Each contact gap in this breaker has a stack of nine plates that splits the arc and cools it. With six gaps that is 54 plates per breaker and 3.24 million a year, so every operation counts. The arc reaches 18 kA at 600 V.

Measure outwards from the contact bridge's axis. The plates lie flat above one another at a pitch of 2.7 mm. Two insulating cheeks, each 1.5 mm thick, stand with their inner faces 19 mm apart. Each cheek has one slot per plate, 5.94 mm long and 1.3 mm high, centred 30.5 mm out. The stack must hold together by itself until it is in its housing.

The bridge is 6 mm thick and swings up through the stack, with its end 31.7 mm from the axis. It must not touch the plates. There is room for them from 22 to 39.1 mm out.

The plates must pull the arc in, so they have to be magnetic. Mild steel does that and is the cheapest sheet to blank by the million. They are tumbled, then zinc plated against rust.

At 1.2 mm thick, the 2.7 mm pitch leaves gaps of 1.5 mm. Each plate is 19 mm wide and 15.5 mm long, with a notch open towards the axis. Steel on three sides of the arc makes its own magnetic field drive it towards the closed end.

The notch is 10 mm wide at its mouth and 8 mm near the bridge's end, which leaves about 1 mm beside a centred bridge. Then it narrows to 3 mm, 33.5 mm from the axis, so the arc is drawn past the bridge's end. The arms at the mouth and the strip behind the notch are each 4.5 mm wide.

A 6 mm tab on each side presses into its cheek with 0.06 mm of interference. The stack then holds without rivets or staking. The tabs' corners are cut back to help them in, and they end flush with the cheeks.

CAD program (FreeCAD, mm):

```python
"""Arc plate. X points outwards from the bridge's axis; the origin is 30.5 mm out, midway along the tabs and halfway through the sheet."""

import FreeCAD as App
import Part
from FreeCAD import Vector

FIT = 0.1
CHUTE_HALF = 11.1
PLATE_T = 1.2
TAB = 6
CHEEK_T = 1.5

half = CHUTE_HALF - FIT - CHEEK_T
tab = [(TAB / 2, half), (TAB / 2, half + CHEEK_T - 0.5), (TAB / 2 - 0.3, half + CHEEK_T)]
side = [(3, 1.5), (2, 4), (-8, 5), (-8, half), *[(-a, b) for a, b in tab], *reversed(tab), (7.5, half)]
points = [Vector(a, b, -PLATE_T / 2) for a, b in side + [(a, -b) for a, b in reversed(side)]]
plate = Part.Face(Part.makePolygon(points + points[:1])).extrude(Vector(0, 0, PLATE_T))

result = plate
Part.show(result)
```
